This tray carries the electronics in the dry bay of an underwater vehicle. Datum: the bay's middle, on the hull's axis; the tray stands upright along the hull.

- Support: two bars, 74 mm above and below the axis. Their flat sides face starboard, 9 mm from it, with M4 threads 85 mm fore and aft of the middle.
- Room: 197 mm along the hull, 85 mm above and below the axis.
- Starboard side: a circuit board of 120 × 80 mm with M3 holes at 110 × 70 mm, centred, 6 mm off the tray.
- Port side: a sensor module with two M3 threads 39 mm fore and aft, 38 mm up.
- A cable-clip post, M4, 90 mm aft and 40.5 mm up.
- Leads cross from side to side 72 mm fore and aft, 26 mm up, through grommets for 16 mm holes in 2 mm sheet.
- Load: up to 4 kg of instruments, with the hull lying on its side.
- 40 a year.

Everything fastens to one plane, so a flat plate is enough: laser-cut 5052, with no bends.

The worst load is 4 kg at the centre with the plate lying flat. Over the 148 mm between the bars that bends it by 39 × 148 / 4 = 1,440 N mm. At 194 mm wide and 2 mm thick the stress is 11 MPa and the sag about 0.3 mm. The grommets want 2 mm as well.

The plate is 194 × 160 mm, which leaves 1.5 mm at each end of the room, with 6 mm corners. Four 4.5 mm holes meet the bars' threads, and a fifth takes the clip's post.

The board's four holes are 4.2 mm, for self-clinching standoffs, so no loose nuts lie behind the board. The module's two 3.4 mm holes fall under the board; their low screw heads fit in its 6 mm gap, and the module goes on first.

The model, in build123d:

```python
"""Science tray. X points aft, Y down and Z to starboard.

The origin is at the bay's middle, on the tray's port face, 9 mm to starboard of the hull's axis.
"""

from build123d import *

CLEAR = {3: 3.4, 4: 4.5, 5: 5.5, 6: 6.6, 8: 9, 10: 11}


def grid(across, along):
    return [(i * across / 2, j * along / 2) for i in (-1, 1) for j in (-1, 1)]


BAY_BARS = [(0, 74), (0, -74)]
SCIENCE_TRAY, SCIENCE_T, SCIENCE_SCREWS, SCIENCE_WAYS = (194, 160), 2, 170, (72, 26)
SCIENCE_HOLES = (110, 70)
CTD_BOX = (110, 44, 18)
CTD_BOX_Z = 38
LOOM_POST = (90, 40.5)
WAY_D = 16
STANDOFF_D = 4.2


def end_screws(x, y, length, *_):
    """The two screws of a bought module, on its centre line."""
    return [(x - length / 2 + 6, y), (x + length / 2 - 6, y)]


with BuildPart() as tray:
    with BuildSketch():
        RectangleRounded(*SCIENCE_TRAY, 6)
        for places, d in ((grid(SCIENCE_SCREWS, 2 * BAY_BARS[0][1]) + [(LOOM_POST[0], -LOOM_POST[1])], CLEAR[4]), (grid(*SCIENCE_HOLES), STANDOFF_D),
                          (end_screws(0, -CTD_BOX_Z, CTD_BOX[0] - 20), CLEAR[3]), ([(s * SCIENCE_WAYS[0], -SCIENCE_WAYS[1]) for s in (-1, 1)], WAY_D)):
            with Locations(*places):
                Circle(d / 2, mode=Mode.SUBTRACT)
    extrude(amount=SCIENCE_T)

result = tray.part
```
